A servo motor's encoder reads the winding temperature through two 1 mm pins, and this part holds them. It sits on the floor of the encoder's recess; heights are from that floor. Two M3 screws, 22 mm apart, hold it down. The pins stand 6 mm apart, on a line parallel to the screws' and 0.6 mm further from the shaft. They must reach 15 mm up, the last 2.5 mm bare, and 5.5 mm down through a 12.6 x 5.6 mm window to a plug. Each has a 1.6 mm collar, 8 to 8.8 mm up.

A cover plate leaves an opening 19 mm wide towards the shaft and 29 mm wide at the screws. From the screws' line there is 13 mm of room towards the shaft and 9 mm away from it. The recess may reach 100 °C. We need 40,000 a year.

The pins need support almost to their tips, or a crooked encoder would bend them. A slim tower, 10.6 x 4.4 mm at its root, therefore rises round both to 12.5 mm and leaves 2.5 mm bare.

The body is moulded round the pins in glass-filled PBT, which stays stiff at 100 °C. The collars lie inside the tower, so plugging from either side cannot push the pins through. At the foot of the tower there is 1.7 mm of plastic on either side of each pin.

A 2.5 mm flange, 18 mm wide, spreads the part over the floor and clears the cover's opening. Its two round ears have 3.4 mm holes for the screws. On the side towards the shaft the body stands 5.2 mm high, and it is cored from below to leave 1.8 mm walls, so that it does not sink. Tower and body lean 1° to leave the mould.

CAD program (CadQuery, mm):

```python
"""Thermistor connector. X points away from the shaft. It is moulded round its two pins."""

import cadquery as cq

M3_CLEARANCE = 3.4
SOCKET_SCREWS = 22
SOCKET_FLANGE, SOCKET_FLANGE_T, SOCKET_EAR_R = (-11.5, 6.5, 18), 2.5, 3.2  # from, to, wide
SOCKET_BODY, SOCKET_BODY_H = (-10, 3, 12), 5.2
TOWER, TOWER_H, PIN_X, PIN_PITCH = (10.6, 4.4), 12.5, 0.6, 6
PIN_D, PIN_TIP_H, PIN_TAIL, PIN_COLLAR, PIN_COLLAR_H = 1, 15, 5.5, (1.6, 0.8), 8


def rounded(start, end, width, radius):
    """A rectangle with rounded corners, from start to end along X and centred on Y."""
    return (
        cq.Sketch()
        .push([((start + end) / 2, 0)])
        .rect(end - start, width)
        .reset()
        .vertices()
        .fillet(radius)
    )


def make_signal_pin():
    collar_d, collar_t = PIN_COLLAR
    collar = (
        cq.Workplane("XY", origin=(0, 0, PIN_COLLAR_H))
        .circle(collar_d / 2)
        .extrude(collar_t)
        .edges("%CIRCLE")
        .fillet(0.2)
    )
    return (
        cq.Workplane("XY", origin=(0, 0, -PIN_TAIL))
        .circle(PIN_D / 2)
        .extrude(PIN_TAIL + PIN_TIP_H)
        .union(collar)
    )


PIN_PLACES = [(PIN_X, side * PIN_PITCH / 2, 0) for side in (-1, 1)]


def socket_hollow():
    """The core under the thermistor connector's body."""
    start, _, width = SOCKET_BODY
    end = PIN_X - TOWER[1] / 2 + 0.4
    return (
        cq.Workplane("XY")
        .placeSketch(rounded(start + 1.8, end, width - 2 * 1.8, 0.8))
        .extrude(SOCKET_BODY_H - 1.8, taper=1)
        .faces(">Z")
        .edges()
        .fillet(0.6)
    )


flange = cq.Workplane("XY").placeSketch(rounded(*SOCKET_FLANGE, 1)).extrude(SOCKET_FLANGE_T)
ears = (
    cq.Workplane("XY")
    .slot2D(SOCKET_SCREWS + 2 * SOCKET_EAR_R, 2 * SOCKET_EAR_R, 90)
    .pushPoints([(0, -SOCKET_SCREWS / 2), (0, SOCKET_SCREWS / 2)])
    .circle(M3_CLEARANCE / 2)
    .extrude(SOCKET_FLANGE_T)
)
block = (
    cq.Workplane("XY", origin=(0, 0, SOCKET_FLANGE_T))
    .placeSketch(rounded(*SOCKET_BODY, 1))
    .extrude(SOCKET_BODY_H - SOCKET_FLANGE_T, taper=1)
)
tower = (
    cq.Workplane("XY", origin=(PIN_X, 0, SOCKET_BODY_H))
    .slot2D(*TOWER, 90)
    .extrude(TOWER_H - SOCKET_BODY_H, taper=1)
)

body = flange.union(ears).union(block).union(tower).cut(socket_hollow())
pin = make_signal_pin()
for place in PIN_PLACES:
    body = body.cut(pin.translate(place))

result = body
```
